Where a drawing toy's arm pulls off its crank, this cap forms the crank's half of the joint and seals in a magnet that no child may ever reach. Along the joint's axis from the arm's mouth, the arm's socket is 15.8 mm wide, narrows by 6° a side and is 6.6 mm deep, with wedge-shaped keyways above and below, the lower one cut through to the outside at 9.3 mm radius; the ABS crank ends in a round head, 13.4 mm wide at 0.8 mm and 12.2 mm at 5.1 mm, then chamfered to its face 5.4 mm in, with two notches and an 8 mm magnet flush in that face. A matching magnet lies 1 mm behind the socket's floor and pulls with about 4 N, the weight of arm and pen twists the joint with about 20 mN·m, and 200,000 are needed a year, two for each toy.

Any looseness here is multiplied at the pen, so the cap must seat on its taper and keys, never on its nose. Its outside has the socket's 6° slope, and its nose ends at 6.1 mm, 0.5 mm short of the socket's floor. A gap of 0.2 mm would be too little: on these slopes it is gone once socket and keyways are about 0.04 mm wider than cap and keys, which ordinary moulding allows, and the arm then rocks on the nose. The gap of 0.5 mm bears about 0.09 mm of such error, and leaves about 3.5 N of the 4 N pull. The keys end at 5.1 mm and the lug at 1.7 mm, each 0.62 mm short of its keyway's end, so that neither can stop the cap before the nose would. The bore's floor is at 5.1 mm, and the crank's designer is asked to set the crank's whole head, with its notches and magnet, 0.3 mm back, so that its face is 5.1 mm in too. On a crank without that change, the arm would stand 0.3 mm too far out.

Two wedge keys, 2.4 mm wide at the mouth, close together with the taper and stop the arm from rolling. The lower key has a lug that shows through the arm's side, so the arm fits only one way up.

In front of the magnet is a closed 1 mm web. A thicker one would cost pull. ABS can be solvent-bonded to the ABS crank, with a gap of 0.03 mm a side near the mouth and 0.05 mm near the crank's face, and two wedges in the bore meet the crank's notches to hold the angle while the bond sets. It is moulded with its parting at the mouth.

The model, in FreeCAD:

```python
"""Magnet cap. It shuts the crank's magnet in, and is the taper that the collar, the arm's socket, sits on. The mouth is at z = 0 and y is up; the knob is the crank's round head."""

import math
import FreeCAD as App
import Part
from FreeCAD import Vector

COLLAR_X = 51.3
COLLAR_D = 18.6
SOCKET_D, SOCKET_L, SOCKET_TAPER, NOSE_GAP, COUPLING_WEB = 15.8, 6.6, 6, 0.5, 1  # the taper, in degrees, seats while the nose is clear
KEY_W, KEY_L, KEY_R, KEY_TAPER, LUG_L = 2.4, 5.1, 8.2, 5, 1.7  # two wedge keys; the lower has a lug through the collar
KNOB_D, KNOB_NOSE, KNOB_L = 13.4, 12.2, 4.9
BOND = 0.03
CRANK_FACE = COLLAR_X + SOCKET_L - NOSE_GAP - COUPLING_WEB


def outline(points):
    """A closed face through points."""
    return Part.Face(Part.makePolygon([*points, points[0]]))


def rib(x0, x1, y0, y1, z0, z1, draft=0.6):
    """A rib or pocket with these sides at z0."""
    x0, x1 = sorted((x0, x1))
    y0, y1 = sorted((y0, y1))
    ends = []
    for z, less in ((z0, 0), (z1, abs(z1 - z0) * math.tan(math.radians(draft)))):
        a, b, c, d = x0 + less, x1 - less, y0 + less, y1 - less
        ends.append(Part.makePolygon([Vector(a, c, z), Vector(b, c, z), Vector(b, d, z), Vector(a, d, z), Vector(a, c, z)]))
    return Part.makeLoft(ends, True, True)


def clock_wedges(z, way):
    """Two wedges in a bonded seat, from its floor at z, and their notches in the knob. They meet without play, so that the arm is bonded level"""
    return [rib(-1.1, 1.1, s * 5.1, s * 7.1, z, z + way * 3, 6) for s in (1, -1)]


def knob_seat(floor, mouth):
    """The side of a knob's bonded seat, from its mouth to its floor."""
    way = math.copysign(1, mouth - floor)
    return [(KNOB_D / 2 + BOND + 0.15, mouth), (KNOB_D / 2 + BOND, floor + way * (KNOB_L - 0.3)), (KNOB_NOSE / 2 + BOND - 0.02, floor), (0, floor)]


def socket_r(z):
    """The coupling's taper, z from its mouth. Cap and collar share it."""
    return SOCKET_D / 2 - z * math.tan(math.radians(SOCKET_TAPER))


def wedge_keys(room=0.0):
    """The coupling's keys, or with room at their tops and ends, its keyways. Their flanks close together with the taper. At the collar's room of 0.08 the keyways end 0.62 beyond the keys, which is more than the nose gap."""
    half = KEY_W / 2
    tip = half - SOCKET_L * math.tan(math.radians(KEY_TAPER))
    y = -COLLAR_D
    flanks = outline([Vector(-half, y, 0), Vector(half, y, 0), Vector(tip, y, SOCKET_L), Vector(-tip, y, SOCKET_L)])
    flanks = flanks.extrude(Vector(0, 2 * COLLAR_D, 0))
    keys = []
    for s, height, length in ((1, KEY_R, KEY_L), (-1, KEY_R, KEY_L), (-1, COLLAR_D / 2 - 0.1 + 2 * room, LUG_L)):
        end, top = length + 7.75 * room, height + room
        end_top = top - end * math.tan(math.radians(1))
        side = outline([Vector(-KEY_W, s * 7, 0), Vector(-KEY_W, s * top, 0), Vector(-KEY_W, s * end_top, end), Vector(-KEY_W, s * 7, end)])
        keys.append(side.extrude(Vector(2 * KEY_W, 0, 0)).common(flanks))
    return keys


nose, floor = SOCKET_L - NOSE_GAP, CRANK_FACE - COLLAR_X

# the nose's rounded corner, from its flat to the taper
r = 0.5
corner = Vector(socket_r(nose) - r * math.tan(math.radians((90 - SOCKET_TAPER) / 2)), 0, nose - r)
start, middle, end = [
    corner + Vector(r * math.cos(math.radians(a)), 0, r * math.sin(math.radians(a)))
    for a in (90, (90 + SOCKET_TAPER) / 2, SOCKET_TAPER)
]
sides = Part.makePolygon([end, *[Vector(x, 0, z) for x, z in [(socket_r(0), 0), *knob_seat(floor, 0), (0, nose)]], start])
profile = Part.Face(Part.Wire(sides.Edges + [Part.Arc(start, middle, end).toShape()]))

cap = profile.revolve(Vector(0, 0, 0), Vector(0, 0, 1), 360)
cap = cap.fuse(wedge_keys()).removeSplitter()
cap = cap.fuse(clock_wedges(floor, -1)).removeSplitter()

result = cap
Part.show(result)
```
